We need the cover that shuts the front bearing of a small servo motor into its flange.

- Datum: the flange's mounting face. The bearing's outer ring, 35 mm across, ends flush with it; its inner ring, 21.4 mm across, turns at up to 6,000 rpm and must not be touched.
- The cover lies in a round recess of 47 mm inside the motor's pilot.
- Three M2 pan-head screws on a 42 mm circle, heads and washers 2.1 mm high. Everything stays within 4 mm ahead of the face.
- The shaft passes through: 15 mm across up to 1.5 mm ahead of the face, then down to 14 mm.
- Forward push from the bearing: 160 N.
- It is seen from outside and gets splashed.
- Yearly need: 50,000.

The cover has to press on a narrow outer ring and stay off the inner one. A dished sheet does both. Its flat rim reaches in to 33 mm across, so it overlaps the 35 mm ring by 1 mm all round, less the ring's own corner radius, and the middle is raised 1.1 mm clear of the turning ring.

It is stamped from 1 mm DC01 and zinc plated against splashes. The 160 N comes to about 53 N for each M2 screw, or some 150 N if the sheet pries on its outer edge, which an M2 screw still carries. The dish stiffens the sheet. Rim and screw heads together stand 3.1 mm ahead of the face, inside the 4 mm allowed.

The outside is 46.6 mm, 0.2 mm clear of the recess on each side. The middle hole is 16 mm, which leaves 0.5 mm round the 15 mm part of the shaft: a narrow gap, but no seal. Screw holes of 2.4 mm let the cover find its place.

CAD program (CadQuery, mm):

```python
"""Front cover."""

import math
import cadquery as cq

M2_HOLE = 2.4
COVER_CIRCLE = 42
COVER_D, COVER_T, COVER_HOLE = 46.6, 1, 16
DISH_D, DISH_H, DISH_R = 33, 1.1, 1.2


def polar(r, angle):
    return r * math.cos(math.radians(angle)), r * math.sin(math.radians(angle))


COVER_SCREWS = [polar(COVER_CIRCLE / 2, 90 + 120 * k) for k in range(3)]


def cover_section(bore, outside):
    """The front cover's sheet: a flat rim, two equal bends, and the raised middle."""
    outer = DISH_R + COVER_T
    sweep_angle = math.acos(1 - DISH_H / (DISH_R + outer))
    sin, cos = math.sin(sweep_angle), math.cos(sweep_angle)
    foot, top = DISH_D / 2, DISH_D / 2 - (DISH_R + outer) * sin
    return (
        cq.Workplane("XZ")
        .moveTo(outside / 2, 0)
        .lineTo(foot, 0)
        .tangentArcPoint((foot - outer * sin, outer - outer * cos), relative=False)
        .tangentArcPoint((top, DISH_H), relative=False)
        .lineTo(bore / 2, DISH_H)
        .lineTo(bore / 2, DISH_H + COVER_T)
        .lineTo(top, DISH_H + COVER_T)
        .tangentArcPoint((foot - DISH_R * sin, outer - DISH_R * cos), relative=False)
        .tangentArcPoint((foot, COVER_T), relative=False)
        .lineTo(outside / 2, COVER_T)
        .close()
    )


cover = cover_section(COVER_HOLE, COVER_D).revolve(360, (0, 0, 0), (0, 1, 0))
screw_holes = (
    cq.Workplane("XY")
    .pushPoints(COVER_SCREWS)
    .circle(M2_HOLE / 2)
    .extrude(2 * COVER_T, both=True)
)

result = cover.cut(screw_holes)
```
